Design the insulating face of a 600 V bus duct outlet. It separates four live jaws, keeps fingers and arcs from crossing, and lets a plug's 6 x 40 stabs in.

Origin: the outlet's middle, on the earthed flanges that carry the part.

- Jaws, each 20 wide and 51 long, reach up to z 3.3 at (-24, -30), (8, -30), (-8, 30) and (24, 30).
- The flanges lie at x ±41.5 to ±51. The casing's earthed walls hang from them, with inner faces at x ±40. The flanges have M3 nuts at (-46.7, -44), (-46.7, 31), (46.7, -54) and (46.7, 53).
- An earth clip stands through at x 33 to 51, y -43 to -17.
- Sleeved bars run below, with tops at z -10.1. Bar frames stand at y 0 and ±66.5, just under z 0. Their heads, 71 wide, rise from shoulders at z -9.9 and taper from 12 thick at z -8.8 to 7 at the top.
- A steel panel lies above z 10.5. Its window runs from y -63.5 to 63.

It gets as hot as 95 °C. The plug's weight is carried elsewhere. 2,000 a year.

Four deep pockets with thin walls are a moulding's work. Flame-retardant, glass-filled PBT keeps its shape at 95 °C.

A flange 102 x 136 and 2.5 thick rests on the casing and takes four M3 screws. Each row has two pockets, 54 long and 24.5 or 26.5 wide, so a jaw has room to spring. The second row is the first one turned half round, as the poles are staggered.

Ribs between the pockets rise to z 10.3, just under the panel, and ramp down at the rows' ends. They are cored from below, which leaves walls near 2.2. Skirts hang 9.1 below the flange, beside the jaws, and stop 1 above the sleeves. A groove between the rows cores their wall and lengthens the creepage.

A notch in one edge clears the earth clip. The mould parts under the flange, with 1 degree of draft both ways.

Open pockets would not keep fingers out: they are 24.5 wide or more, and a live jaw lies only 7 below the ribs. So each pocket is cored from below and closed at z 10.3 with a top 2.5 thick, which ramps down with the ribs. A slot of 8 x 44 over the jaw leaves a 6 x 40 stab 1 of play at each side and 2 at each end. The round tip of a 12 mm finger sinks 6 - √(6² - 4²) = 1.5 into the slot, and stops 5.5 short of the jaw.

CAD program (CadQuery, mm):

```python
"""Outlet insulator. Four staggered pockets between crowned ribs, each closed but for a stab's slot, on a flange whose underside is z = 0."""

import cadquery as cq
from math import radians, tan

FOOT_Z = 8  # the duct's underside; BAR_Z, BAR_TOP, SLEEVE_TOP, CASING_TOP, OUTLET_Y and CLIP_Y too are places in the duct, not from this part's origin
BAR_H = 40
BAR_Z = FOOT_Z + 38
BAR_TOP = BAR_Z + BAR_H / 2
FILM = 0.4  # two layers of polyester
CASING_TOP = FOOT_Z + 68.5
DRAFT = 1
WALL = 2.5
SMALL_R = 0.6  # where there is little room
SLEEVE_TOP = BAR_TOP + FILM
OUTLET_Y = 116
ROW_Y = 30  # each row of pockets, from the outlet's middle
SUPPORT_PITCH = 66.5
OUTLET_W, OUTLET_L = 102, 136
POCKET_L, POCKET_R = 54, 1.5
POCKET_XS = [(-36, -11.5), (-3, 23.5)]  # near row; the far row is the same, turned half round
JAW_XS = (-24, 8)  # near row
SLOT_L, SLOT_W = 44, 8  # over each jaw: a 6 x 40 stab goes in, a finger doesn't
DECK_XS = (-43, 31.5)
RIB_XS = [(DECK_XS[0], POCKET_XS[0][0]), (POCKET_XS[0][1], POCKET_XS[1][0]), (POCKET_XS[1][1], DECK_XS[1])]
ROW_L = 2 * ROW_Y
DECK_H, DECK_R = 8, 2
RIB_H, RIB_RAMP, RIB_LAND = 2.3, 4, 2
CROWN_Z = DECK_H + RIB_H
BLIND_X, BLIND_END = -39.5, 50  # inner faces of the blind pocket beside the far row
SKIRT_T = 2.2
SKIRT_H = CASING_TOP - SLEEVE_TOP - 1  # clear of the sleeves, which slide under it
BAY_Y = (-ROW_L, ROW_L - SUPPORT_PITCH)  # the near row's room between two supports, from the outlet's middle
GROOVE_L, GROOVE_W = 60, 2.4
SILL_T, SILL_GAP, SILL_X, SILL_Y = 2, 28, 43, 62.5
SCREW_HOLE = 3.4
SCREW_X = 46.7  # between the deck and the flange's edge
OUTLET_SCREWS = [(-SCREW_X, -44), (-SCREW_X, 31), (SCREW_X, -54), (SCREW_X, 53)]  # from the outlet's middle
CLIP_Y = (73, 99)
CLIP_ROOM_X, CLIP_PLAY = (32.2, 50.5), 0.5
CLIP_ROOM_Y = (CLIP_Y[0] - CLIP_PLAY, CLIP_Y[1] + CLIP_PLAY)


def patch(xs, ys, z=0, radius=0, corners=None):
    """A rectangle between two values on each axis, at height z; the radius is for the selected corners."""
    sketch = cq.Sketch().rect(xs[1] - xs[0], ys[1] - ys[0])
    if radius:
        sketch = sketch.vertices(corners).fillet(radius).reset()
    return cq.Workplane("XY", origin=(sum(xs) / 2, sum(ys) / 2, z)).placeSketch(sketch)


def about(middle, size):
    return middle - size / 2, middle + size / 2


def narrowed(span, height):
    """What the draft leaves of a span at that height."""
    return about(sum(span) / 2, span[1] - span[0] - 2 * height * tan(radians(DRAFT)))


def turned(tool, angle):
    return tool.rotate((0, 0, 0), (0, 0, 1), angle)


turns = [0, 180]
pocket_y, row_y = about(-ROW_Y, POCKET_L), (-ROW_L, SKIRT_T / 2)
crown_y = about(-ROW_Y, POCKET_L - 2 * (RIB_LAND + RIB_RAMP))
core_shoulder = DECK_H - RIB_H * (RIB_LAND + RIB_RAMP) / RIB_RAMP
land = ROW_Y - POCKET_L / 2 + RIB_LAND
skirt_x = (POCKET_XS[0][0] - SKIRT_T, POCKET_XS[-1][1] + SKIRT_T)
cores = [(x0 + SKIRT_T, x1 - SKIRT_T) for x0, x1 in RIB_XS]

block = patch(about(0, OUTLET_W), about(0, OUTLET_L), radius=WALL).extrude(WALL, taper=DRAFT)
deck = patch(DECK_XS, row_y, radius=DECK_R).extrude(CROWN_Z, taper=DRAFT)
for turn in turns:
    block = block.union(turned(deck, turn))

# The crowns ramp down at both ends of each row
dip = (
    cq.Workplane("YZ")
    .polyline([(-land, DECK_H), (land, DECK_H), (land + RIB_RAMP, CROWN_Z), (-land - RIB_RAMP, CROWN_Z)])
    .close()
    .extrude(OUTLET_W, both=True)
)
for y in (-ROW_L, 0, ROW_L):
    block = block.cut(dip.translate((0, y, 0)))

# Walls of the blind pocket
block = block.union(
    cq.Workplane("XY")
    .polyline([
        (BLIND_X - SKIRT_T, 0),
        (BLIND_X, 0),
        (BLIND_X, BLIND_END),
        (-DECK_XS[1] + WALL, BLIND_END),
        (-DECK_XS[1] + WALL, BLIND_END + SKIRT_T),
        (BLIND_X - SKIRT_T, BLIND_END + SKIRT_T),
    ])
    .close()
    .extrude(DECK_H, taper=DRAFT)
)

# Sills at the window's ends, open in the middle
for turn in turns:
    for xs in ((-SILL_X, -SILL_GAP / 2), (SILL_GAP / 2, SILL_X)):
        sill = patch(xs, about(-SILL_Y, SILL_T)).extrude(CROWN_Z, taper=DRAFT)
        block = block.union(turned(sill, turn))

# Where the walls stand on the flange
block = block.edges(
    cq.selectors.BoxSelector(
        (-OUTLET_W / 2 + WALL, -OUTLET_L / 2 + WALL, WALL - SMALL_R),
        (OUTLET_W / 2 - WALL, OUTLET_L / 2 - WALL, WALL + SMALL_R),
    )
).fillet(SMALL_R)

# The ribs are cored from below
levels = ((0, pocket_y), (core_shoulder, pocket_y), (DECK_H, crown_y))
core_ends = [(narrowed(ys, z), z) for z, ys in levels]
core_side = (
    cq.Workplane("YZ")
    .polyline([(ys[0], z) for ys, z in core_ends] + [(ys[1], z) for ys, z in reversed(core_ends)])
    .close()
    .extrude(OUTLET_W, both=True)
)
for core_x in cores:
    top = narrowed(core_x, DECK_H)
    core = (
        cq.Workplane("XZ")
        .polyline([(core_x[0], 0), (core_x[1], 0), (top[1], DECK_H), (top[0], DECK_H)])
        .close()
        .extrude(ROW_L)
        .intersect(core_side)
        .edges("not(|X or <Z)")
        .fillet(SMALL_R)
    )
    for turn in turns:
        block = block.cut(turned(core, turn))

# So are the pockets, just inside the skirts' openings. Their tops are as thick as the flange, with a slot over each jaw
pocket_side = core_side.translate((0, 0, RIB_H - WALL))
for xs, jaw_x in zip(POCKET_XS, JAW_XS):
    pocket = patch(narrowed(xs, WALL), narrowed(pocket_y, WALL), radius=POCKET_R).extrude(DECK_H, taper=DRAFT).intersect(pocket_side)
    slot = patch(about(jaw_x, SLOT_W), about(-ROW_Y, SLOT_L), CROWN_Z, POCKET_R).extrude(-CROWN_Z, taper=DRAFT)
    for turn in turns:
        block = block.cut(turned(pocket, turn))
        block = block.cut(turned(slot, turn))

# A groove between the rows cores their wall and lengthens the creepage
block = block.cut(patch(about(0, GROOVE_L), about(0, GROOVE_W), DECK_H).extrude(WALL - DECK_H, taper=DRAFT))

# A skirt under each row. The middle support closes its inner end; its outer wall runs on, between the stab guide and the casing
skirt = patch(skirt_x, BAY_Y, radius=SMALL_R, corners="not(<X and >Y)").extrude(-SKIRT_H, taper=DRAFT)
for xs, radius in ((POCKET_XS[0], POCKET_R), (cores[1], 0), (POCKET_XS[1], POCKET_R)):
    if radius:
        radius += SKIRT_H * tan(radians(DRAFT))
    opening = patch(narrowed(xs, -SKIRT_H), narrowed((pocket_y[0], 0), -SKIRT_H), -SKIRT_H, radius)
    skirt = skirt.cut(opening.extrude(SKIRT_H, taper=DRAFT))
outer_wall = patch((skirt_x[0], POCKET_XS[0][0]), (-ROW_Y, -BAY_Y[1]), radius=SMALL_R, corners=">Y")
skirt = skirt.union(outer_wall.extrude(-SKIRT_H, taper=DRAFT))
for turn in turns:
    block = block.union(turned(skirt, turn))

# Room for the earth clip
clip_room = patch((CLIP_ROOM_X[0], OUTLET_W), [y - OUTLET_Y for y in CLIP_ROOM_Y], radius=SMALL_R)
block = block.cut(clip_room.extrude(WALL, taper=-DRAFT))
block = block.cut(cq.Workplane("XY").pushPoints(OUTLET_SCREWS).circle(SCREW_HOLE / 2).extrude(WALL))

result = block
```
